- Design the housing at the end of a drone's rotor arm. It carries the motor and encloses its speed controller.
- Datum: where the upright motor axis crosses the arm tube's axis.
- Tube: 25 mm outside, ending 30 mm inboard of the datum, with a 3.1 mm hole on top, 18 mm from its end.
- Above: four soft mounts, 9.5 mm across, stand 12 mm up, on the diagonals at 28.5 mm radius.
- Below: a 56 mm finned lid closes the pod 12 mm down, with ears at the same four points.
- Controller: a disc 51.4 mm across and 1.6 mm thick, pressed on a soft pad 2.4 mm above the lid. Its edge has a 1.5 mm radius notch on the outboard side.
- Three 3.7 mm leads rise from controller to motor, and the supply leads come from the tube.
- Loads: 25 N upwards and 0.9 N·m about the motor axis.
- Air up to 40 °C, in the rotor's wash.
- 320 a year.

Four full-height bosses do most of the work. Each is 8 mm across and stands at 28.5 mm radius, so a mount screws into its top and the lid into its bottom, both in one 2.3 mm pilot hole. Thrust is then only about 6 N per boss.

The bosses also reach inside the wall. Cut back to 8 mm below the datum, they overlap the controller's edge by about 1.2 mm and press it on its pad as the lid is tightened. A small key enters the board's notch.

The wall between them carries little, so it is 1.5 mm thick, stiffened by rims and a belt. Twenty-one vents in three groups let the wash through. A 44 mm opening in the top passes the motor leads.

The tube is bonded 32 mm deep in a 30 mm sleeve and riveted, and a 17 mm hole beyond it brings the leads in. Sleeve, vents and undercut seat lie in different directions, which suits nylon powder printing and would need a costly mould.

The part in build123d (millimetres):

```python
"""Motor pod."""

from math import cos, radians, sin
from build123d import *

LOW = (Align.CENTER, Align.CENTER, Align.MIN)
TAPPING_PILOT = 2.3
LEAD_IN = 0.5
BOND_PLAY = 0.4
TUBE_D = 25
TUBE_START, TUBE_L, RIVET_IN, RIVET_D = 8, 322, 18, 3
SLEEVE_D = 30
CABLE_WAY = 19
MOTOR_X = 360
POD_D, POD_H, POD_WALL, POD_SLEEVE, POD_BOSS_R, POD_BOSS_D = 56, 24, 2, 62, 28.5, 8
PAD_FITTED = 2.4
ESC_T = 1.6


def polar(radius, angle):
    return radius * cos(radians(angle)), radius * sin(radians(angle))


def ring_of(radius, count, start):
    return [polar(radius, start + 360 * k / count) for k in range(count)]


def frame(origin, z_dir=(0, 0, 1), x_dir=None):
    return Location(Plane(origin, x_dir=x_dir, z_dir=z_dir))


POD_BOSSES = ring_of(POD_BOSS_R, 4, 45)

tube_end = TUBE_START + TUBE_L - MOTOR_X
inside = POD_D / 2 - POD_WALL
with BuildPart() as pod:
    with BuildSketch(Plane.YZ):
        Circle(SLEEVE_D / 2)
    extrude(amount=-POD_SLEEVE)
    with Locations((0, 0, POD_H), (0, 0, -POD_H)):
        Cylinder(POD_D / 2 + 0.5, POD_H, mode=Mode.SUBTRACT)
    Cylinder(POD_D / 2 - 0.5, POD_H)
    with Locations((0, 0, POD_H / 2 - 2), (0, 0, 2 - POD_H / 2)):  # rims
        Cylinder(POD_D / 2, 4)
    with Locations((0, 0, -2)):
        Cylinder(POD_D / 2, 1.5)
    with Locations((0, 0, -POD_WALL)):
        Cylinder(inside, POD_H, mode=Mode.SUBTRACT)
    with Locations(*POD_BOSSES):
        Cylinder(POD_BOSS_D / 2, POD_H)
    with Locations((0, 0, -POD_H / 2)):  # seat: the bosses press the speed controller on its pad
        Cylinder(inside, PAD_FITTED + ESC_T, align=LOW, mode=Mode.SUBTRACT)
        with Locations((inside, 0)):  # key for the board
            Cylinder(1.2, 4.5, align=LOW)
    Hole(22)
    with Locations(*POD_BOSSES):
        Hole(TAPPING_PILOT / 2)
    with Locations(*[Rot(0, 0, side + step) * Pos(inside + 1, 0, -5.4) for side in (-90, 0, 90) for step in range(-30, 31, 10)]):  # vents
        Box(4, 2.5, 3.5, mode=Mode.SUBTRACT)
    with Locations(frame((-POD_SLEEVE, 0, 0), (-1, 0, 0))):
        CounterSinkHole((TUBE_D + BOND_PLAY) / 2, (TUBE_D + BOND_PLAY) / 2 + LEAD_IN, POD_SLEEVE + tube_end, 90)
        Hole(CABLE_WAY / 2 - 1, POD_SLEEVE - 20)
    with Locations((tube_end - RIVET_IN, 0, SLEEVE_D / 2)):
        Hole(RIVET_D / 2 + 0.15, 5)

result = pod.part
```
